- Loose liner for the floor of a delivery robot's cargo bay. It catches what leaks from food and drink and is taken out to be washed in hot water.
- Bay floor: 322 mm from the front kerb to the back wall; 294 mm wide at the front, 283 mm at the back. It rises 1 degree toward the back. Its side edges are rounded to 17 mm.
- The kerb is 30 mm high. Above the open door there are 252 mm of free height for lifting the tray out.
- Carries an order of up to 5 kg, with a base of up to 220 × 250 mm.
- Should hold at least 1.2 litres as it lies.
- 4,000 a year.

Hot washing and food spills point to polypropylene, and 4,000 a year justify a simple two-part mould without slides. The 1.5 mm wall is enough because the bay floor carries the 5 kg; the tray only has to keep its shape in the hand.

At the rim it is 315 × 278 mm. That leaves about 2.5 mm a side at the narrow back of the bay, so it drops in without jamming. It is 24 mm high, 6 below the kerb, and comes out over it easily.

The sides lean 5 degrees, which frees it from the mould. The foot is rounded to 12 mm to sit inside the bay's rounded edges and to leave no corner that holds dirt. About 250 × 285 mm of floor stays flat for the order.

Level, it would hold about 1.9 litres. The 1 degree slope costs some 0.25, so about 1.6 remain.

The model, in CadQuery:

```python
"""Drip tray."""

import cadquery as cq

TRAY = (315, 278, 24)
TRAY_WALL = 1.5
TRAY_CORNER = 20
TRAY_FOOT_R = 12
TRAY_DRAFT = 5


def tray_body(inset=0):
    length, width, height = TRAY
    rim = (
        cq.Sketch()
        .rect(length - 2 * inset, width - 2 * inset)
        .vertices()
        .fillet(TRAY_CORNER - inset)
    )
    return (
        cq.Workplane("XY")
        .workplane(offset=height)
        .placeSketch(rim)
        .extrude(-(height - inset), taper=TRAY_DRAFT)
        .faces("<Z")
        .edges()
        .fillet(TRAY_FOOT_R - inset)
    )


result = tray_body().cut(tray_body(TRAY_WALL))
```
